In a busbar adapter, each circuit breaker is held at its upper edge by a rocking catch that a thumb releases. Design the catch. Sizes are from its pivot axis and, sideways, from the left neighbour's wall.

- Pivot: a 3 mm rivet, running crosswise.
- Side room: 14.2 mm. Less than 5.9 mm in front of the axis, it starts 2.8 mm from the left.
- Breaker: its ledge stands 11.5 mm in front, top 3.9 mm below and sloping down 15 degrees to the back, 1.2 mm high and undercut by 28 degrees. Pushed in from the front, it must lift the catch itself.
- Stops: a floor 4 mm below, reaching 5.9 mm forward, when shut; an upright wall 5.9 mm in front, 4.6 to 25 mm up, after 10 degrees.
- Spring: 14 mm above, 10.1 mm from the left, 3.7 mm inside diameter, front end 11 mm in front when shut. It comes through an opening in the upright wall, 11 to 18.8 mm up, that starts 7.1 mm from the left. It pushes forward with 23 N shut and 39 N open.
- Breaker and cable weigh 5 N. Release: at most 35 N.
- Live 400 V parts nearby; -25 to 55 °C.
- 80,000 a year.

The catch has to lift clear of a 1.2 mm ledge within 10 degrees. Its tooth sits 11.5 mm in front of the pivot, so it rises 11.5 x sin 10° = 2.0 mm.

The tooth's rear face is undercut by 28 degrees like the ledge. A pull on the breaker then passes above the pivot and shuts the catch. On a square face it would pass about 4.5 mm below and tend to open it. A ramp in front of the tooth lets an incoming breaker lift it.

The thumb face reaches 26 mm above the pivot. Pressed at 22 mm, it needs 39 x 14 / 22 = 25 N at full swing. The pad behind it is set at 10 degrees, to meet the wall flat.

I mould it in PA6-GF30 V0, which insulates and is flame-retardant. The mould parts through the 3.4 mm spring spigot, and a slide forms the thumb hollow. The hollow leaves a 1.3 mm back wall, and the arm is cored from both sides, so less of it can sink.

CAD program (build123d, mm):

```python
"""Retainer. Rocks on the rivet, between its sole on the floor and its pad on the upright wall; both belong to the housing's tower.

x counts from the left neighbour's wall, y runs to the back and z up. The pivot axis lies at y = -1.3, z = 126.
"""

from math import radians, tan
from build123d import *

PITCH = 27
WALL = 1.5
RIB = 1.2
COVER_T = 1.6
DRAFT = 0.5
PLAY = 0.25
ROOT = 0.6
MID, SPLIT = PITCH / 2, PITCH - COVER_T
LEAN = (SPLIT - MID) * tan(radians(DRAFT))      # how far the draft sets the upright wall back, midway across a pole 27 mm wide
TOWER_Y = -7.2
TOWER_Z = 119.3
HOOD_X = 14.2
HOOD_Z = 122.3
PIVOT = (-1.3, 126)
RIVET_D = 3
BORE_DEPTH = 1.6
BOSS_X = BORE_DEPTH + RIB
WEDGE_END, WEDGE_BACK, CHEEK, HOLLOW_Y = HOOD_X - PLAY, -12.3, 2.2, -13.6
NOSE, BROW = (-25, 123.4), (-14.6, 152.3)
BEAD_Y, BEAD_H, TOOTH_Y, TOOTH_H, TOOTH_L = -9.7, 2.5, -12.8, 1.2, 6
TOOTH_HOOK = 28                 # degrees of undercut, as in the breaker's recess: a pull passes over the pivot and shuts the catch
HUB_R, SPIGOT_D, SPIGOT_L, RETAINER_SWING = 2.8, 3.4, 2, 10
TOWER_FLOOR, PAD_Z = 121.9, (145.5, 148.5)                      # where its two stops meet the tower
RETAINER_AT = (10.1, 140)


def outline(*corners):
    """A polygon; a third number rounds its corner."""
    with BuildSketch() as shape:
        Polygon(*[c[:2] for c in corners], align=None)
        for u, v, radius in (c for c in corners if len(c) == 3):
            fillet(shape.vertices().sort_by_distance((u, v, 0))[0], radius)
    return shape.sketch


def span(u0, u1, v0, v1, *radius):
    return outline((u0, v0, *radius), (u1, v0, *radius), (u1, v1, *radius), (u0, v1, *radius))


def discs(d, *centres):
    with BuildSketch() as shape:
        with Locations(*centres):
            Circle(d / 2)
    return shape.sketch


def drafted(plane, depth, sketches):
    """Prisms that have their full size on the plane and narrow by the draft."""
    way = plane.z_dir * depth
    prisms = [Solid.extrude(plane * face, way) for sketch in sketches for face in sketch.faces()]
    return [p.draft(p.faces() - p.faces().filter_by(plane), Plane(plane.origin, z_dir=way), DRAFT) for p in prisms]


def sideways(x0, x1, *sketches):
    return drafted(Plane.YZ.offset(x0), x1 - x0, sketches)


def thumb_hollow():
    """Deep at the nose and shallow at the brow, between two cheeks of even width."""
    with BuildPart() as hollow:
        for z in (TOWER_Z, BROW[1]):
            face_y = NOSE[0] + (BROW[0] - NOSE[0]) * (z - NOSE[1]) / (BROW[1] - NOSE[1])
            depth = 1.15 * (HOLLOW_Y - face_y)
            with BuildSketch(Plane.XY.offset(z)):
                with Locations((HOOD_X / 2, HOLLOW_Y - depth)):
                    add(scale(discs(2, (0, 0)), (HOOD_X / 2 - PLAY - CHEEK, depth, 1), mode=Mode.PRIVATE))
        loft(ruled=True)
    return hollow.part


(y, z), parting = PIVOT, RETAINER_AT[0]
heel_y, heel_z, sole, hub_x = TOWER_Y - PLAY, HOOD_Z - TOOTH_H - 0.15, TOWER_FLOOR + 0.15, BOSS_X + PLAY
wedge = outline((*NOSE, 0.8), (WEDGE_BACK, heel_z + TOOTH_H), (heel_y, heel_z), (heel_y, NOSE[1]), (WEDGE_BACK, NOSE[1], 0.8),
                (WEDGE_BACK, BROW[1] - BEAD_H), (BEAD_Y, BROW[1] - BEAD_H, 1.2), (BEAD_Y, BROW[1], 1.2), (*BROW, 1.2))
hook = TOOTH_H * tan(radians(TOOTH_HOOK))
tooth = outline((TOOTH_Y + hook, heel_z), (TOOTH_Y - hook, heel_z + 2 * TOOTH_H), (TOOTH_Y - TOOTH_L, NOSE[1]), (TOOTH_Y - WALL, heel_z))
with BuildSketch() as arm:      # with its eye and the pad
    add(outline((heel_y, heel_z), (heel_y, sole), (TOWER_Y + WALL, sole), (y, z - HUB_R), (y, z + HUB_R), (TOOTH_Y, z + HUB_R),
                (TOOTH_Y, NOSE[1]), (WEDGE_BACK, heel_z + TOOTH_H)))
    add([discs(2 * HUB_R, PIVOT), span(TOWER_Y - CHEEK, TOWER_Y + LEAN, *PAD_Z).rotate(Axis((y, z, 0), (0, 0, 1)), RETAINER_SWING)])
with BuildPart() as retainer:
    for sketch, ends in ((wedge, (PLAY, WEDGE_END)), (tooth, (PLAY + RIB, WEDGE_END - RIB)), (arm.sketch, (hub_x, WEDGE_END))):
        for x in ends:
            add(sideways(parting, x, sketch))
    for x, front in ((hub_x, WEDGE_BACK + 1), (WEDGE_END, WEDGE_BACK - 3)):       # cores
        add(sideways(x, parting, span(front, y - HUB_R - PLAY, z - HUB_R + WALL, z + HUB_R - WALL, ROOT)), mode=Mode.SUBTRACT)
    extrude(Plane.YZ * discs(RIVET_D + 0.2, PIVOT), WEDGE_END, mode=Mode.SUBTRACT)
    extrude(Plane.XZ.offset(-TOOTH_Y) * discs(SPIGOT_D, RETAINER_AT), TOOTH_Y - WEDGE_BACK - SPIGOT_L)      # for the spring
    add(thumb_hollow(), mode=Mode.SUBTRACT)

result = retainer.part
```
